Between a robot arm's tool flange and its gripper goes a spacer that stays on the arm when the gripper is changed. From the flange face as datum, the gripper's lid plate begins at 28 mm. The flange follows ISO 9409-1-50-4-M6: a 31.5 mm recess 6 mm deep, four M6 threads, 12 mm deep, on 50 mm at 45 degrees, and a 6 mm pin on the same circle at 0 degrees, standing 5 mm proud. The lid plate is 146 x 50 mm and 8 mm thick, with countersunk holes for M4 screws at (±27, ±7) mm. With the gripper held level, an 8.5 kg part 237 mm from the flange and the 2 kg gripper load the lid plate's joint with about 20 N m. Conditions are dry and indoors, and 150 are made each year.

The adapter joins two screw patterns that overlap in plan, so each is reached from the same side, away from the flange. A block of 66 x 52 x 28 mm, milled from 6061-T6 bar, holds both.

The M6 heads sink into 11 mm counterbores 18 mm deep. That leaves 10 mm under each head, so an M6 x 20 screw has 10 mm of thread in the flange. The M4 threads, 9.5 mm deep, lie outside the counterbores with over 6 mm of metal between. With the 20 N m about the lid's long edge, the worst M4 screw takes about 240 N.

A pilot 31.46 mm across and 4 mm high centres the block in the 6 mm recess without touching its floor. The pin hole is 6.1 mm wide and 6 mm deep, so it sets the angle and leaves centring to the pilot. Pilot, pin hole and outside are cut in one set-up.

The part in CadQuery (millimetres):

```python
"""Adapter. The flange face is z = 0: the pilot rises above it into the flange, and the lid plate begins at z = -28."""

import cadquery as cq

PITCH = {3: 0.5, 4: 0.7, 5: 0.8, 6: 1, 8: 1.25, 10: 1.5, 16: 2}
CLEAR = {3: 3.4, 4: 4.5, 5: 5.5, 6: 6.6, 8: 9, 10: 11}
SLIP = 0.08
LEAD = 0.5  # lead-in chamfers

# tool flange
pcd, screw, recess, pin = 50, 6, 31.5, 6

# adapter
length, width, height = 66, 52, 28
pilot, seat = 4, 10
screws = (27, 7)

piece = (
    cq.Workplane("XY")
    .box(length, width, height, centered=(True, True, False))
    .translate((0, 0, -height))
    .edges("|Z")
    .fillet(3)
)

piece = piece.union(
    cq.Workplane("XY")
    .circle((recess - SLIP / 2) / 2)
    .extrude(pilot)
    .faces(">Z")
    .edges()
    .chamfer(LEAD)
)

lid_side = cq.Workplane("XY", origin=(0, 0, -height))

# flange screws, counterbored from the lid side
for d, depth in ((CLEAR[screw], height), (11, height - seat)):
    piece = piece.cut(
        lid_side.polarArray(pcd / 2, 45, 360, 4).circle(d / 2).extrude(depth)
    )

# body screws: thread, then tap drill
for d, depth in ((4, 9.5), (4 - PITCH[4], 9.5 + 3 * PITCH[4])):
    piece = piece.cut(
        lid_side.rarray(2 * screws[0], 2 * screws[1], 2, 2).circle(d / 2).extrude(depth)
    )

# pin: reamed hole, then its drill
for d, depth in ((pin + 0.1, 6), (pin - 0.1, 7)):
    piece = piece.cut(
        cq.Workplane("XY").center(pcd / 2, 0).circle(d / 2).extrude(-depth)
    )

result = piece
```
